This tube joins both ends of a small DC motor and returns the flux of a 23.6 mm magnet, 37 mm long, that starts 3.5 mm from the tube's front end (the datum). A 28.6 mm rotor turns round the magnet, from 1.5 to 46.6 mm. The front flange has a 35 mm rim and a 31.56 mm spigot, 3.5 mm long. The rear plate lands at 64 mm with a 33 mm rim and a 30.96 mm spigot. A clamp disc, 30.8 mm across and 2 mm thick, enters from the rear. Its two opposite lugs, 6.2 mm wide and reaching 16.25 mm radius, pull rearward at 49.15 mm with 375 N each. A brush unit has keys at −28° and 152°, 9.2 and 6.6 mm wide at 15.5 mm radius and reaching up to 16.4 mm, which must fix its angle. The yearly need is 40,000.

The flux sets the material and the wall. Mild steel carries about 2 T, so I keep the full 2.9 mm between the 35 mm outside and a 29.2 mm bore along all but the first 0.3 mm of the magnet. That bore leaves the rotor 0.3 mm of air.

The part is turned from tube. The 31 mm rear seat, 17 mm deep, is cut in the same chucking as the bore, so the rear bearing runs true to it. The front seat is 31.5 mm, which gives the flange 0.06 mm of press.

The clamp needs a way in and a ledge. Two milled flutes let its lugs down to a groove of 33 mm diameter, 2.15 mm wide, where it turns behind the lip. Each lug bears on 3.8 mm², about 100 MPa. The same flutes guide the brush unit. One follows an 18° path and the other 8°, so the unit cannot go in reversed. The 1 mm wall under the groove carries none of the clamp's pull, which only squeezes the 2 mm wall between the groove and the rear end.

The part in CadQuery (millimetres):

```python
"""Housing."""

import math
import cadquery as cq

BODY_D, BODY_L = 35, 71
EDGE = 0.3  # edge break and lead-in
FLANGE_L = 6
PLATE_PROUD = 1
HOUSING_L = BODY_L - FLANGE_L - PLATE_PROUD
HOUSING_BORE, FRONT_SEAT_D, FRONT_SEAT_L = 29.2, 31.5, 3.8
REAR_SEAT_D, REAR_SEAT_L = 31, 17
CLAMP_GROOVE_D, CLAMP_GROOVE_W = 33, 2.15  # at the foot of the rear seat
CLAMP_LIP = REAR_SEAT_L - CLAMP_GROOVE_W
FLUTE_D, FLUTE_PCD, FLUTE_ARCS, BAYONET_TURN = 6, 26.9, (18, 8), 80
SCREW_ANGLE = 52
FLUTE_ANGLES = (SCREW_ANGLE - BAYONET_TURN, SCREW_ANGLE - BAYONET_TURN + 180)


def polar(radius, angle):
    """The point at this radius and angle in degrees."""
    return radius * math.cos(math.radians(angle)), radius * math.sin(math.radians(angle))


def flutes(angles, arcs):
    """The flutes, cut down from the top through the clamp lip."""
    inner, outer = (FLUTE_PCD - FLUTE_D) / 2, (FLUTE_PCD + FLUTE_D) / 2
    outline = cq.Workplane("XY", origin=(0, 0, HOUSING_L))
    for angle, arc in zip(angles, arcs):
        start, end = angle - arc / 2, angle + arc / 2
        outline = (
            outline.moveTo(*polar(inner, start))
            .threePointArc(polar(inner, angle), polar(inner, end))
            .tangentArcPoint(polar(outer, end), relative=False)
            .threePointArc(polar(outer, angle), polar(outer, start))
            .tangentArcPoint(polar(inner, start), relative=False)
            .close()
        )
    return outline.extrude(-CLAMP_LIP)


housing = (
    cq.Workplane("XZ")
    .polyline([
        (FRONT_SEAT_D / 2 + EDGE, 0),
        (BODY_D / 2 - EDGE, 0),
        (BODY_D / 2, EDGE),
        (BODY_D / 2, HOUSING_L - EDGE),
        (BODY_D / 2 - EDGE, HOUSING_L),
        (REAR_SEAT_D / 2 + EDGE, HOUSING_L),
        (REAR_SEAT_D / 2, HOUSING_L - EDGE),
        (REAR_SEAT_D / 2, HOUSING_L - CLAMP_LIP),
        (CLAMP_GROOVE_D / 2, HOUSING_L - CLAMP_LIP),
        (CLAMP_GROOVE_D / 2, HOUSING_L - REAR_SEAT_L),
        (HOUSING_BORE / 2 + EDGE, HOUSING_L - REAR_SEAT_L),
        (HOUSING_BORE / 2, HOUSING_L - REAR_SEAT_L - EDGE),
        (HOUSING_BORE / 2, FRONT_SEAT_L),
        (FRONT_SEAT_D / 2, FRONT_SEAT_L),
        (FRONT_SEAT_D / 2, EDGE),
    ])
    .close()
    .revolve(360, (0, 0, 0), (0, 1, 0))
    .cut(flutes(FLUTE_ANGLES, FLUTE_ARCS))
)

result = housing
```
